- Needed: 10,000 a year, one for each rotary isolator. It keeps hose water from entering the steel enclosure where the handle's locking plate is mounted (IP65, -25 to +40 °C, dust).
- Datum: the handle's axis on the cover's flat outer face.
- Cover: a 20.5 mm hole on the axis.
- Locking plate: a 20 mm boss passes through that hole. Around it a flat floor, 32 mm in radius, stands 1.0 mm above the cover.
- Two pads under the floor, 8 mm across at x = ±20.5 mm, rest on the cover. An M3 screw runs through each, and water can creep in past its head. The nuts behind are blind.
- The plate's side walls leave a room 62 mm square, with drain slots in the upper and lower walls.
- Pads and screws take all handle forces; the seal carries only its own squeeze.

Water has two ways to the boss hole: under the plate's edge and down past the two screws. A flat sheet of closed-cell foam blocks both and doesn't soak up water. It is cut on a steel-rule die, which suits a flat shape with three round holes.

The foam is 1.5 mm thick and the pads stop the plate at 1.0 mm, so it is squeezed by a third. If the gap is 0.1 mm out, the squeeze stays between 27 and 40%.

The outline is 60 mm square. That leaves 1 mm to the plate's walls, where water can run to the drains. Its corners reach past the floor and stay unsqueezed.

The middle hole is 20.5 mm, like the cover's. Holes of 9 mm clear the pads by 0.5 mm all round, so no foam is trapped under them. Between each and the middle hole remain 5.75 mm of foam, which stop water that comes down a screw.

CAD program (build123d, mm):

```python
"""Plate gasket. At its free thickness; the locking plate squeezes it by a third."""

from build123d import *

GASKET_ROUND = 3
BOSS_HOLE = 20.5
PLATE_SCREW_PITCH = 41
SEAL_SIDE, SEAL_T, SEAL_HOLE = 60, 1.5, 9

with BuildPart() as gasket:
    with BuildSketch():
        RectangleRounded(SEAL_SIDE, SEAL_SIDE, GASKET_ROUND)
    extrude(amount=SEAL_T)
    Hole(BOSS_HOLE / 2)
    with GridLocations(PLATE_SCREW_PITCH, 0, 2, 1):
        Hole(SEAL_HOLE / 2)

result = gasket.part
```
